- Holds the outer rings of a ball screw's thrust bearings in their housing, on a robot's reach drive.
- Datum: the housing's outer end face. The bearing bore is 62 mm, and the outer ring lies 9 mm inside.
- The end face is a ring from 62 to 88 mm in diameter, and can be tapped.
- The housing sits in an 88 mm hole in a wall, whose outer face is 14 mm beyond the datum. A belt pulley turns just past that, so nothing may stand out of the wall.
- A locknut 48 mm in diameter turns in the middle, and reaches 11 mm beyond the datum. It is tightened before the cap goes on.
- The screw can push outward with 25 kN. The rings may have no play.
- One per robot, 120 a year.

No play means the cap must press on the bearing and on nothing else. I make its spigot 9.3 mm long for a depth of 9 mm, so the flange stands 0.3 mm off the housing and all the screws' force reaches the rings.

It is a round part, turned from C45 hollow bar. The spigot is 61.9 mm in diameter, an easy fit in the bore. The 52 mm hole passes over the locknut with 2 mm all round. The screws must press with more than the 25 kN thrust, or the rings come loose. At 10 N m each M6 gives about 10 kN, so the six give 60 kN. Even with the whole thrust on top, the spigot carries 85,000 / 886 mm² = 96 MPa, and C45 yields only at about 300 MPa.

The flange is 87 mm in diameter, to enter the wall's hole, and 7.7 mm thick. Six M6 screws sit on a 75 mm circle, in the middle of the housing's end face, and take 4.2 kN each from the thrust. The cap's face is 8 mm beyond the datum and the heads add 6, so they end flush with the wall.

The model, in build123d:

```python
"""Housing cap. The datum, the housing's outer end face, lies at z = -6; +z points into the housing."""

from math import cos, radians, sin
from typing import NamedTuple
from build123d import *

DOWN = (0, 0, -1)


def polar(r, angle, centre=(0, 0)):
    return centre[0] + r * cos(radians(angle)), centre[1] + r * sin(radians(angle))


def ring_of(r, count, first=0, centre=(0, 0)):
    return [polar(r, first + 360 * k / count, centre) for k in range(count)]


def on(z, points):
    return [(x, y, z) for x, y in points]


def chamfered(profile):
    """A turned profile of (diameter, z) or (diameter, z, chamfer) as plain (radius, z) corners."""
    corners, out = [Vector(p[0] / 2, p[1]) for p in profile], []
    for k, (p, corner) in enumerate(zip(profile, corners)):
        cut = [corner + (corners[j % len(corners)] - corner).normalized() * p[2] for j in (k - 1, k + 1)] if len(p) > 2 else [corner]
        out += [(round(v.X, 4), round(v.Y, 4)) for v in cut]
    return out


def section(profile):
    return Face(Wire.make_polygon([(r, 0, z) for r, z in chamfered(profile)]))


def turned(profile, *holes):
    with BuildPart() as part:
        revolve(section(profile), Axis.Z)
        drill(*holes)
    return part.part


PITCH = {3: 0.5, 4: 0.7, 5: 0.8, 6: 1, 8: 1.25, 10: 1.5, 12: 1.75, 16: 2, 20: 2.5}
CLEARANCE = {3: 3.4, 4: 4.5, 5: 5.5, 6: 6.6, 8: 9, 10: 11, 12: 13.5, 16: 17.5, 20: 24}
COUNTERBORE = {6: 11, 8: 15, 10: 18, 12: 20, 16: 26}
CORE_DRILL = {4: 3.3, 5: 4.2, 8: 6.8, 12: 10.2}
LEAD_IN = 1


class Holes(NamedTuple):
    """Like holes: their mouths, the way these face, and how they are made (drilled, tapped, reamed or bored)."""
    kind: str
    at: list
    out: tuple
    d: float
    depth: float
    through: bool = False
    pitch: float = 0
    sink: tuple = (0, 0)

    @property
    def core(self):
        return CORE_DRILL[self.d] if self.d in CORE_DRILL and self.pitch == PITCH[self.d] else self.d - self.pitch

    @property
    def drilled_to(self):
        return self.depth if self.through else self.depth + {"tapped": 3 * self.pitch, "reamed": 0.6}.get(self.kind, 0)

    def mouths(self):
        return [Plane(p, z_dir=self.out).location for p in self.at]

    def from_behind(self):
        """The same through holes, made from their other end."""
        return self._replace(at=[tuple(Vector(p) - Vector(self.out) * self.depth) for p in self.at], out=tuple(-v for v in self.out))

    def seats(self):
        return [mouth * Pos(0, 0, -self.sink[1]) for mouth in self.mouths()]

    def threads(self):
        return [{"male": False, "d": self.d, "pitch": self.pitch, "from": list(p), "to": list(Vector(p) - Vector(self.out) * self.depth)} for p in self.at]


def passing(at, out, m, depth, sink=0):
    return Holes("drilled", at, out, CLEARANCE[m], depth, True, sink=(COUNTERBORE[m], sink) if sink else (0, 0))


def drill(*tables):
    for holes in tables:
        r, depth = holes.d / 2, holes.depth
        wall = [(r + LEAD_IN, 0), (r, -LEAD_IN)] if holes.kind == "bored" else [(r, 0)]
        if holes.sink[1]:
            wall = [(holes.sink[0] / 2, 0), (holes.sink[0] / 2, -holes.sink[1]), (r, -holes.sink[1])]
        wall.append((r, -depth))
        if holes.drilled_to > depth:
            pilot = holes.core / 2 if holes.kind == "tapped" else r - 0.1
            wall += [(pilot, -depth), (pilot, -holes.drilled_to)]
        cutter = Solid.revolve(Face(Wire.make_polygon([(x, 0, z) for x, z in [(0, 0), *wall, (0, wall[-1][1])]])), 360, Axis.Z)
        add([mouth * cutter for mouth in holes.mouths()], mode=Mode.SUBTRACT)


THRUST_Z = 3
CAP_BOLTS = ring_of(37.5, 6)
HOUSING_CAP_PROFILE = [(52, -14, 0.5), (87, -14, 0.5), (87, -6.3, 0.5), (61.9, -6.3), (61.9, THRUST_Z, 0.5), (52, THRUST_Z, 0.5)]  # it stands 0.3 off, and clamps the rings
HOUSING_CAP_PASSING = passing(on(-14, CAP_BOLTS), DOWN, 6, 7.7)

result = turned(HOUSING_CAP_PROFILE, HOUSING_CAP_PASSING)
```
